This part turns a fruit gripper on the end of a robot arm and joins it to a small motor. Ten a year, in humid air.

Zero is the front face of its bearing, forward positive, mm.

- Bearing: 20 x 32 x 7, behind zero. There is room behind it to -12.
- Motor shaft: 5 diameter with a flat, ending at +6. Peak torque 0.55 N m.
- A fixed encoder board covers 0 to 1.6, bore 34; its head reaches 4.2.
- The encoder's magnet ring, 61 x 51 x 3, turns with your part and lies from 5 to 8.
- Gripper plate in front: 62 diameter, 3.5 thick, 20 bore, four M3 screws on a 55 circle. Gripper and fruit stay under 1 kg.
- Four fixed M3 screws, heads 5.7 across, lie behind your part on a 31 square, turned 5° clockwise seen from the front at home position. They must go in and out with your part fitted.

Everything here is round and on one axis, so the hub is turned from 6061 in two set-ups, drilled in a jig and anodised.

A 19.99 mm journal fits the bearing, and a 23.5 mm shoulder stops at its inner ring. Behind the bearing I cut a groove of 19.2 mm for a snap ring. It holds the hub in without a nut, and the journal ends at -10, clear of the motor.

The shaft enters a 5 mm bore. An M3 set screw at 3.3 mm bears on its flat; its key passes between board and magnet ring.

In front is a 62 mm flange, 5 mm thick, with a step of 50.95 behind it to centre the magnet ring. Four M3 threads take the gripper's plate, and a 19.95 mm pilot 2.5 high centres it without reaching through.

Four 6 mm holes, turned 5° to suit, let the 5.7 mm screw heads through. They stay inside the magnet ring.

The model, in CadQuery:

```python
"""Twist hub."""

import cadquery as cq

BOARD_T = 1.6
SLIP = 0.05  # off the shaft in a pilot or a bonded seat
BEARINGS = {"6005": (25, 47, 12), "6805": (25, 37, 7), "6804": (20, 32, 7), "6803": (17, 26, 5), "6800": (10, 19, 5), "RB2008": (20, 36, 8)}
NEMA_HOLES = 31
DISC_D = 62
TWIST_NECK = 8
TWIST_FLANGE_T = 5
GRIP_PLATE_R = 27.5
MAGNET_BORE, MAGNET_T = 51, 3  # the twist encoder's ring
GRIP_PILOT, ACCESS_D, SNAP_RING = 20, 6, (22.7, 19.2, 1.2)  # snap ring SW 20: outside, groove, thickness
TWIST = 5


def twist_set_screw():
    """Its key passes between the encoder's board and the magnet ring."""
    z = (BOARD_T + TWIST_NECK - MAGNET_T) / 2
    return cq.Workplane("YZ", origin=(0, 0, z)).circle(3 / 2).extrude(DISC_D / 2)


def grip_plate_screws(z):
    """Four, on the gripper plate's 55 mm circle."""
    return cq.Workplane("XY", origin=(0, 0, z)).polarArray(GRIP_PLATE_R, 0, 360, 4).circle(3 / 2).extrude(-TWIST_FLANGE_T)


def make_twist_hub():
    """z = 0 is the shoulder on the bearing, and a snap ring lies behind that. The four fixed screws behind the hub go in and out through the four holes in its flange."""
    bore, width = BEARINGS["6804"][0] - 0.01, BEARINGS["6804"][2]
    top, groove, pilot = TWIST_NECK + TWIST_FLANGE_T, -width - SNAP_RING[2] - 0.1, GRIP_PILOT - SLIP
    back, front = -width - 3, top + 2.5

    # (diameter, z)
    profile = [
        (5, back + 0.3), (5 + 2 * 0.3, back),
        (bore - 2 * 0.5, back), (bore, back + 0.5),
        (bore, groove), (SNAP_RING[1], groove), (SNAP_RING[1], -width), (bore, -width),
        (bore, 0), (23.5, 0), (23.5, TWIST_NECK - 1),
        (MAGNET_BORE - SLIP, TWIST_NECK - 1), (MAGNET_BORE - SLIP, TWIST_NECK),
        (DISC_D - 2 * 0.5, TWIST_NECK), (DISC_D, TWIST_NECK + 0.5),
        (DISC_D, top - 0.5), (DISC_D - 2 * 0.5, top),
        (pilot, top), (pilot, front - 0.5), (pilot - 2 * 0.5, front),
        (5, front),
    ]
    hub = (
        cq.Workplane("XZ")
        .polyline([(d / 2, z) for d, z in profile])
        .close()
        .revolve(360, (0, 0, 0), (0, 1, 0))
    )

    access = (
        cq.Workplane("XY", origin=(0, 0, top))
        .transformed(rotate=(0, 0, -TWIST))
        .rarray(NEMA_HOLES, NEMA_HOLES, 2, 2)
        .circle(ACCESS_D / 2)
        .extrude(-(TWIST_FLANGE_T + 1))
    )
    return hub.cut(access).cut(grip_plate_screws(top)).cut(twist_set_screw())


result = make_twist_hub()
```
